- Ties the right pillar of a delivery robot to its base plate. Datum: centre of the base; x left, y rearward, z from the ground.
- Base plate: top at z 182. M6 threads at x −181, y ±45 and ±110; 6 mm pins at y ±78.
- Two profiles, 30 wide, stand against the plane x −212 on its outer side, leaning back 12°. M6 at (y, z) −81.2 and 8.8, 212; −71.2 and 18.8, 259. Pins at −83.8 and 6.2, 200; −68.7 and 21.3, 271. The pins set the lean.
- Deck tabs, 56 wide, rest at z 333 about y −108 and 92; M4 at x −223, y −126 and 110.
- Side cover: M4 at y −167, z 298, same plane.
- A cable bushing needs a 40 mm hole near y −32, z 232.
- Load: 300 N down, and up to 80 N m sideways when someone pushes the head.

The foot has to turn a flat bolt face into an upright one and still offer a ledge for the deck. One laser-cut sheet with two bends does all three: a toe on the base plate, a wall behind the profiles, and two tabs folded outward at z 333.

I size the toe for the sideways push. It is 250 mm long, and the bolt and pin holes leave 211 mm. In 4 mm sheet that gives 80,000 / (211 × 16 / 6) = 142 MPa, below the 235 MPa yield of S235.

The profile pins press into reamed holes, placed within 0.06 mm, because an error there grows up the pillar. The base pins get 0.3 mm of play, so both drop in. A narrow arm at the front reaches the side cover's screw, and the wall is cut away between the tabs. M4 threads are tapped straight into the sheet. Zinc plating covers the cut edges.

The model, in build123d:

```python
"""Right pillar foot."""

import functools
import math
from build123d import *

WALL, SEAM = 3, 1
SEAM_X = 215  # middle of the gap between the deck and the side cover
BLACK_X = SEAM_X - SEAM / 2
SIDE_SCREW_HIGH = (-167, 298)
DECK_PLANS = [(182, BLACK_X, 247, 251, 55, 42), (336, 212.5, 245, 249, 53, 40)]
DECK_TOP = DECK_PLANS[1][0]
DECK_TAB_X = 230
DECK_SCREW_X = 223
DECK_SCREW_Y = (-126, 110)
PLATE_T = 4
UPPER_Z = 178
SHELF_Z = UPPER_Z + PLATE_T
CLEAR = {3: 3.4, 4: 4.5, 5: 5.5, 6: 6.6}  # ISO 273 medium
LEAN, UPRIGHT_AT, UPRIGHT_PITCH = 12, (8, 420), 90  # the middle of a pair passes through this y, z
UPRIGHT_X = 212
FOOT_OUTLINE = [(-125, 170), (125, 170), (125, 300, 10), (120, 312), (120, 345), (64, 345), (64, 280, 12), (-80, 280, 12), (-80, 345),
                (-136, 345), (-136, 312), (-174, 308, 6), (-174, 288, 6), (-125, 225, 20)]
FOOT_TOE_X, FOOT_BOLT_X, FOOT_BOLT_Y, FOOT_PIN_Y, FOOT_SCREW_Z = 168, 181, (-110, -45, 45, 110), (-78, 78), (212, 259)
UPRIGHT_PIN_Z = (200, 271)
PIN_D = 6
PIN_PRESS = 0.02
PIN_PLAY = 0.3
PILLAR_HOLE_Z = 232
GROMMET_HOLE = 40  # hole in the panel
SIDES = (1, -1)  # left, right


def tan(degrees):
    return math.tan(math.radians(degrees))


def pillar_y(z):
    """The middle between a pillar's two uprights at that height."""
    return UPRIGHT_AT[0] + (z - UPRIGHT_AT[1]) * tan(LEAN)


def upright_spots(heights, pitch=UPRIGHT_PITCH):
    return [(pillar_y(z) + way * pitch / 2, z) for z in heights for way in (-1, 1)]


def rounded(corners, inset=0):
    """A face through corners (u, v, radius), counter-clockwise, drawn in by inset."""
    points, arcs, edges = [Vector(*c[:2]) for c in corners], [], []
    for k, (p, corner) in enumerate(zip(points, corners)):
        a, b = (p - points[k - 1]).normalized(), (points[(k + 1) % len(points)] - p).normalized()
        turn = math.atan2(a.cross(b).Z, a.dot(b))
        p = p + Vector(-a.Y - b.Y, a.X + b.X) * (inset / (1 + a.dot(b)))
        r = max(corner[2] - math.copysign(1, turn) * inset, 0.5) if len(corner) > 2 else 0
        run = r * math.tan(abs(turn) / 2)
        arcs.append((p - a * run, p + (b - a).normalized() * (r / math.cos(turn / 2) - r), p + b * run))
    for k, arc in enumerate(arcs):
        edges.append(Edge.make_line(arcs[k - 1][2], arc[0]))
        if arc[0] != arc[2]:
            edges.append(Edge.make_three_point_arc(*arc))
    return Face(Wire(edges))


def folded(path, thickness):
    """The section of a bent sheet: one face follows the path, the metal lies on its left. Inside radii are one thickness."""
    points, near, far = [Vector(*p) for p in path], [], []
    ways = [(q - p).normalized() for p, q in zip(points, points[1:])]
    for p, a, b in zip(points, [ways[0], *ways], [*ways, ways[-1]]):
        q, turn = p + Vector(-a.Y - b.Y, a.X + b.X) * (thickness / (1 + a.dot(b))), a.cross(b).Z
        count = 3 if abs(turn) > 1e-6 else 2
        near.append((p.X, p.Y, thickness * (2 if turn > 0 else 1))[:count])
        far.append((q.X, q.Y, thickness * (1 if turn > 0 else 2))[:count])
    return rounded(near + far[::-1])


DECK_SCREWS = [(side * DECK_SCREW_X, y) for side in SIDES for y in DECK_SCREW_Y]


def bore(d, points, plane=Plane.XY, depth=1200):
    """Holes square to the plane, through all or to that depth on both sides of it."""
    return [Solid.make_cylinder(d / 2, 2 * depth, Plane(plane.from_local_coords((u, v, -depth)), z_dir=plane.z_dir)) for u, v in points]


@functools.cache
def make_left_pillar_foot():
    top = DECK_TOP - WALL - PLATE_T
    with BuildPart() as foot:
        with BuildSketch(Plane.XZ):
            add(folded([(FOOT_TOE_X, SHELF_Z), (UPRIGHT_X, SHELF_Z), (UPRIGHT_X, top), (DECK_TAB_X, top)], PLATE_T))
        extrude(amount=200, both=True)
        with BuildSketch(Plane.YZ):
            add(rounded(FOOT_OUTLINE))
            with Locations((pillar_y(PILLAR_HOLE_Z), PILLAR_HOLE_Z)):
                Circle(GROMMET_HOLE / 2, mode=Mode.SUBTRACT)
        extrude(amount=250, mode=Mode.INTERSECT)
        add(bore(CLEAR[6], upright_spots(FOOT_SCREW_Z), Plane.YZ) + bore(4, [SIDE_SCREW_HIGH], Plane.YZ), mode=Mode.SUBTRACT)
        add(bore(CLEAR[6], [(FOOT_BOLT_X, y) for y in FOOT_BOLT_Y]) + bore(PIN_D + PIN_PLAY, [(FOOT_BOLT_X, y) for y in FOOT_PIN_Y]), mode=Mode.SUBTRACT)
        add(bore(4, DECK_SCREWS[:2]) + bore(PIN_D - PIN_PRESS, upright_spots(UPRIGHT_PIN_Z), Plane.YZ), mode=Mode.SUBTRACT)
    return foot.part


part = make_left_pillar_foot()

with BuildPart() as mirrored:
    mirror(part, about=Plane.YZ)

result = mirrored.part
```
